This is the right front corner post of a free-standing wardrobe; we need 300 a year. Measure from its outer front corner at the floor: x inward, y to the rear, z up. The top rests on it at z 1,610.

Front boards meet it at x 45, flush with y 0, at z 103–168, 170–247, 337–411 and 1,561–1,610. Side rails meet it at y 45, flush with x 0, at z 130–200 and 1,540–1,610. All are 19 thick, with central tenons 6 × 18 long, 7 in from each edge.

6 mm panel edges enter 5.5: one between the side rails at x 9.5, one between the second and third front boards at y 9.5.

Hinge leaves 2 thick take 3 × 25 screws at x 31, z 515.5, 568.5, 1,403.5 and 1,456.5. The upper hinge pulls forward with 135 N. The post carries up to 650 N, and guests brush past it.

The rails meet the post 45 from each outer face, so it is 45 square, in cedar. Mortises 19 deep enter from two faces. Those for the front boards stop 26 from the side, while those for the side rails lie within 12.6 of it, so they never meet.

It is planed, crosscut and routed on three faces. The mortises are then chiselled square, with 0.2 over the tenons, so that their ends place the rails. Grooves 6 deep take both panels.

The hinge pilots are 2 across and 23 deep, the full length of screw behind the leaf. Two screws share the 135 N.

Below z 95 the post narrows to a 30 square foot with a coved shoulder outside. At 650 N the foot bears 650 / 900 = 0.7 MPa. An 18 chamfer takes the hard corner off where people pass, and stops short of both ends.

CAD program (FreeCAD, mm):

```python
"""Right front post. It is drawn with x inward; the last step mirrors it, so the finished solid lies at x -45 to 0."""

import math

import FreeCAD as App
import Part
from FreeCAD import Vector

BOARD = 19
FIT = 0.2  # room for glue in mortises and grooves
TENON, TENON_L, SETBACK = 6, 18, 7
MORTISE_L = TENON_L + 1
PANEL_GROOVE = 6
PLATE_SCREW_L, PLATE_SCREW_PILOT = 25, 2
HEIGHT, POST = 1610, 45
APRON, BASE_RAIL, WAIST_RAIL, TOP_RAIL = (103, 168), (170, 247), (337, 411), (1561, HEIGHT)  # lower and upper edges
SIDE_RAIL_H, SIDE_RAIL_Z = 70, 130
SIDE_RAILS = [(SIDE_RAIL_Z, SIDE_RAIL_Z + SIDE_RAIL_H), (HEIGHT - SIDE_RAIL_H, HEIGHT)]
FOOT_H, FOOT_TOE, FOOT_W, FOOT_NECK, FOOT_COVE_R = 95, 5, 30, (9, 72), 34
POST_CHAMFER, POST_CHAMFER_Z, POST_SWEEP_R = 18, (265, 1513), 75
SIDE_LAP = 6
LEAF_T = 2
PLATE_X = -8
PLATE_SCREW_Z = 26.5
DOOR_Z = (WAIST_RAIL[1] + TOP_RAIL[0]) / 2
HINGES = (-444, 444)

X, Y, Z = Vector(1, 0, 0), Vector(0, 1, 0), Vector(0, 0, 1)


def about(middle, size):
    return middle - size / 2, middle + size / 2


def block(xs, ys, zs):
    """The box between these limits."""
    size = [b - a for a, b in (xs, ys, zs)]
    return Part.makeBox(*size, Vector(xs[0], ys[0], zs[0]))


def mortise(edges):
    """The limits of the mortise for a rail with these edges: its ends are chiselled square and place the rail."""
    return edges[0] + SETBACK - FIT / 2, edges[1] - SETBACK + FIT / 2


def extent(edges):
    return edges[1] - edges[0]


MORTISE_Y = about(BOARD / 2, TENON + FIT)


def profile(across, normal):
    """The post with its shaped foot, as seen on this plane."""
    points = [across * x + Z * z for x, z in [
        FOOT_NECK, (FOOT_TOE, 0), (FOOT_TOE + FOOT_W, 0), (POST, FOOT_H),
        (POST, HEIGHT), (0, HEIGHT), (0, FOOT_H),
    ]]
    dx, dz = FOOT_NECK[0], FOOT_NECK[1] - FOOT_H
    chord = math.hypot(dx, dz)
    sagitta = FOOT_COVE_R - math.sqrt(FOOT_COVE_R ** 2 - (chord / 2) ** 2)
    middle = across * (dx / 2 - dz / chord * sagitta) + Z * (FOOT_H + dz / 2 + dx / chord * sagitta)
    cove = Part.Arc(points[-1], middle, points[0]).toShape()
    face = Part.Face(Part.Wire(Part.makePolygon(points).Edges + [cove]))
    return face.translated(normal * -POST).extrude(normal * (2 * POST))


# Its outer corner stands on the origin.
post = profile(X, Y).common(profile(Y, X))

for edges in (APRON, BASE_RAIL, WAIST_RAIL, TOP_RAIL):
    post = post.cut(block((POST - MORTISE_L, POST), MORTISE_Y, mortise(edges)))
post = post.cut(block(MORTISE_Y, (POST - PANEL_GROOVE, POST), mortise((SIDE_RAIL_Z, HEIGHT))))
for edges in SIDE_RAILS:
    post = post.cut(block(MORTISE_Y, (POST - MORTISE_L, POST), mortise(edges)))
post = post.cut(
    block((POST - PANEL_GROOVE, POST), MORTISE_Y, mortise((BASE_RAIL[0], WAIST_RAIL[1])))  # for the low front
)

# stopped chamfer
sweep_x = POST_CHAMFER - POST_SWEEP_R
depth = POST_CHAMFER + 1
bottom, top = POST_CHAMFER_Z
section = Part.Face(Part.makePolygon([
    Vector(sweep_x, 0, bottom),
    Vector(POST_CHAMFER, 0, bottom),
    Vector(POST_CHAMFER - depth, depth, bottom),
    Vector(sweep_x, depth, bottom),
    Vector(sweep_x, 0, bottom),
]))
length = extent(POST_CHAMFER_Z)
chamfer = section.extrude(Z * length).multiFuse([
    section.revolve(Vector(sweep_x, 0, bottom), Y, 90),
    section.translated(Z * length).revolve(Vector(sweep_x, 0, top), -Y, 90),
])
post = post.cut(chamfer)

pilots = [
    (POST - SIDE_LAP + PLATE_X, DOOR_Z + z + dz)
    for z in HINGES
    for dz in (-PLATE_SCREW_Z, PLATE_SCREW_Z)
]
for x, z in pilots:
    post = post.cut(Part.makeCylinder(PLATE_SCREW_PILOT / 2, PLATE_SCREW_L - LEAF_T, Vector(x, 0, z), Y))

result = post.removeSplitter().mirror(Vector(0, 0, 0), X)
Part.show(result)
```
